A small industrial arm stands on a customer's slotted table. This part joins the two. Datum: the arm's vertical axis at the part's centre, x forward, sizes in mm.

- Table: four M8 slot nuts at (±117, ±76). The screws must reach 11.5 below the table's surface to pass right through the nuts.
- Arm's foot: 190 square, held from above by four M10 × 25 screws at (±80, ±80). Foot and washer take up 15 of their length.
- Two 6 × 20 dowels, half in the foot, at (64, 87) and (−64, −87). They must stay here when the arm is lifted off.
- Room on the table: 300 × 220.
- Loads: 300 N m of tilt and 200 N m of twist at the drives' peaks.
- Coolant and chips; people handle it during installation.
- 3,000 a year.

The part is a flat plate with holes, so it is laser cut from S235 and then drilled, tapped and reamed. Zinc protects it from coolant.

Thickness follows from the M10 screws: they enter by 25 − 15 = 10 mm, so 12 mm of plate gives a full diameter of thread and keeps the tips off the table. At 268 × 196 mm the plate covers the slot nuts with metal all round.

M8 × 16 screws reach 11.5 mm into the slots if 4.5 mm of plate lies under their heads, hence counterbores 7.5 mm deep. Across the short side, tilt pulls each screw with 300 / (2 × 0.152) = 990 N. Sheared round a 13 mm head, 4.5 mm of steel sees about 5 MPa.

The dowel holes are reamed 0.02 mm under size, so the pins stay in the plate. Outer edges and counterbore mouths are broken by 0.3 mm for the hands.

The part in CadQuery (millimetres):

```python
"""Table plate."""

import cadquery as cq

TABLE_L, TABLE_W, TABLE_T = 268, 196, 12
TABLE_SLOT = 11.5  # the plate's screws reach this far into the table's slots (size 8): past their 4.5 lip and right through M8 slot nuts
EDGE_BREAK = 0.3  # on the outer edges and the counterbores' mouths
FOOT_BOLTS = 160
FOOT_DOWELS = (64, 87)
FOOT_DOWEL_D = 6
TABLE_SCREWS = (117, 76)  # M8, into the slot nuts of the table, which isn't part of the product
PRESS = 0.02

CLEARANCE = {2.5: 2.9, 3: 3.4, 4: 4.5, 5: 5.5, 6: 6.6, 8: 9, 10: 12}

TABLE_SCREW_L = 16
TABLE_SINK = TABLE_T + TABLE_SLOT - TABLE_SCREW_L

table = (
    cq.Workplane("XY")
    .box(TABLE_L, TABLE_W, TABLE_T, centered=(True, True, False))
    .edges("|Z")
    .fillet(2)
    .faces("<Z or >Z")
    .edges()
    .chamfer(EDGE_BREAK)
)

# foot bolt threads
table = table.faces(">Z").workplane(origin=(0, 0, TABLE_T)).rarray(FOOT_BOLTS, FOOT_BOLTS, 2, 2).hole(10)

# dowel holes
table = (
    table.faces(">Z")
    .workplane(origin=(0, 0, TABLE_T))
    .pushPoints([(way * FOOT_DOWELS[0], way * FOOT_DOWELS[1]) for way in (1, -1)])
    .hole(FOOT_DOWEL_D - PRESS)
)

# screw holes and counterbores
table = (
    table.faces(">Z")
    .workplane(origin=(0, 0, TABLE_T))
    .rarray(2 * TABLE_SCREWS[0], 2 * TABLE_SCREWS[1], 2, 2)
    .cboreHole(CLEARANCE[8], 14, TABLE_SINK)
)
table = table.faces(">Z").edges(cq.selectors.RadiusNthSelector(-1)).chamfer(EDGE_BREAK)

result = table
```
